Fixed end of a valve's bellows, and the joint between its vacuum and the air. Heights are from the ledge it rests on.

- Body: ledge from 34 to 36.5 mm across, at 0, inside a 36.5 mm recess. Below the ledge a step 34 mm across and 1.15 mm deep, then a 30 mm bore.
- Above: a clamping ring, 24 to 36.4 mm across, presses at +1 with about 6.7 kN from four screws.
- O-ring: 29.5 mm bore, 1.5 mm cord, in the body's step. It must come out with this part and not be sucked inward.
- Bellows: 316L, end crest 23.5 mm across and 16.5 mm inside, at −2.5, joined tight for good; the shop has a laser welder.
- A 15.5 mm spring passes through the middle.
- Vacuum to 5 bar absolute below, air above; 150 °C bake.
- 1,500 a year.

Three jobs stack up along one axis here: a clamped disc, a seal carrier and a weld lip. All are round, so the part is turned from 316L, which welds to the bellows and suits vacuum. Sealing face, collar, lip and bore come from one chucking, so they run true.

The disc is 36.4 mm across and 1 mm thick, filling the height between ledge and clamp. Metal meets metal there, so the O-ring's squeeze is set by the step's depth and not by screw torque.

Below it a 29.8 mm collar, 1.2 mm high, stretches the O-ring slightly. The ring stays on when the part is lifted out, and the collar backs it against atmospheric pressure.

The weld lip is 0.3 mm thick over a 1 mm relief, matching the thin bellows edge. The 17 mm bore clears the spring by 0.75 mm a side.

The model, in OpenSCAD:

```openscad
// Bellows flange.

$fn = 96;

EDGE = 0.3;
CHAMBER_D = 30;
RECESS_D = 36.5;
SPIGOT_D = RECESS_D - 0.1;
FLANGE_T = 1;
FLANGE_BORE = 17;
COLLAR_D = CHAMBER_D - 0.2;
COLLAR_H = 1.2;
BELLOWS_OD = 23.5;
LIP_T = 0.3;
LIP_ROOT_D = BELLOWS_OD - 1.5;
LIP_RELIEF = 1;
LIP_H = LIP_RELIEF + LIP_T;

// A solid of revolution about Z, from [diameter, z] corners.
module turned(points) {
    rotate_extrude()
        polygon([for (p = points) [p[0] / 2, p[1]]]);
}

turned([
    [FLANGE_BORE, FLANGE_T],
    [SPIGOT_D, FLANGE_T],
    [SPIGOT_D, EDGE],
    [SPIGOT_D - 2 * EDGE, 0],
    // Collar that carries the bonnet seal and backs it against the air
    [COLLAR_D, 0],
    [COLLAR_D, -COLLAR_H],
    // A thin rim over a relief. The bellows' last crest lies on it, and the two edges are fused from outside.
    [LIP_ROOT_D, -COLLAR_H],
    [LIP_ROOT_D, -COLLAR_H - LIP_RELIEF],
    [BELLOWS_OD, -COLLAR_H - LIP_RELIEF],
    [BELLOWS_OD, -COLLAR_H - LIP_H],
    [FLANGE_BORE, -COLLAR_H - LIP_H]
]);
```
